- Carries the electrical sockets on top of a robot's forearm and closes the opening below them.
- Datum: centre of the forearm's four M3 threads, which lie at (±28, ±20).
- The opening runs from x −23 to 25 and y −16 to 14. The flat deck round it runs from x −35 to 37 and y ±26.
- An M16 panel socket at (−11, 0), with a nut 20 mm across flats beneath.
- An M8 panel socket at (16, −8), with a 12 mm nut.
- Three 5 mm ports for later air lines at (4, −11), (6, 8) and (18, 7), closed by push-in plugs until then.
- Hands push and pull plugs here, at about 50 N.
- A customer may want other sockets, so the part should be easy to change.
- 30 a year, indoors.

Since the sockets may change from one customer to the next, I keep all their holes in a flat plate that can be recut from a new drawing. The casting below stays the same.

It is laser cut from 2 mm 5052 sheet and powder coated. At 66 × 50 mm it covers the opening with at least 8 mm of overlap and stays within the deck. The corners have a 4 mm radius.

The socket holes are 16.3 and 8.3 mm, 0.3 over their threads, which leaves room for the coat. Both nuts fall inside the opening, so they tighten against the sheet and not against the casting. Four 3.4 mm holes take the M3 screws. The ports are cut now, because drilling later would drop chips among the cables.

The model, in build123d:

```python
"""Socket plate. The centre of the four M3 threads lies at x = 97, y = 0, and the plate's underside on z = 0."""

import math
from build123d import *

CLEAR = {2: 2.4, 2.5: 2.9, 3: 3.4, 4: 4.5, 5: 5.5, 6: 6.6, 8: 9, 12: 13.5}
ADD = Mode.ADD
CUT = Mode.SUBTRACT
CENTRE = ((0, 0),)
WAY = {"x": Vector(1, 0, 0), "y": Vector(0, 1, 0), "z": Vector(0, 0, 1)}


def level(axis, at):
    return {"x": Plane.YZ.offset(at), "y": Plane.XZ.offset(-at), "z": Plane.XY.offset(at)}[axis]


def grid(us, vs):
    return [(u, v) for u in us for v in vs]


def panel(u0, u1, v0, v1, r=0):
    with BuildSketch() as sketch:
        with Locations(((u0 + u1) / 2, (v0 + v1) / 2)):
            RectangleRounded(abs(u1 - u0), abs(v1 - v0), r) if r else Rectangle(abs(u1 - u0), abs(v1 - v0))
    return sketch.sketch


def block(axis, a, b, sketch, mode=ADD):
    extrude(level(axis, a) * sketch, amount=abs(b - a), dir=WAY[axis] * math.copysign(1, b - a), mode=mode)


def rounds(axis, a, b, d, spots=CENTRE, mode=ADD):
    block(axis, a, b, Sketch([Face(Wire.make_circle(d / 2, Plane((*spot, 0)))) for spot in spots]), mode)


def holes(axis, a, b, d, spots=CENTRE):
    rounds(axis, a, b, d, spots, CUT)


SOCKET_PLATE = (64, 130, 25)
SOCKET_SCREWS = grid((69, 125), (-20, 20))
SOCKET_PORTS, PORT_D = [(101, -11), (103, 8), (115, 7)], 5  # blanked ports for air lines
USER_SOCKETS = [(86, 0, 16, 15), (113, -8, 8, 13)]  # x, y, thread, height

x0, x1, half = SOCKET_PLATE
with BuildPart() as plate:
    block("z", 0, 2, panel(x0, x1, -half, half, 4))
    holes("z", 0, 2, CLEAR[3], SOCKET_SCREWS)
    holes("z", 0, 2, PORT_D, SOCKET_PORTS)
    for x, y, thread, _ in USER_SOCKETS:
        holes("z", 0, 2, thread + 0.3, [(x, y)])

result = plate.part
```
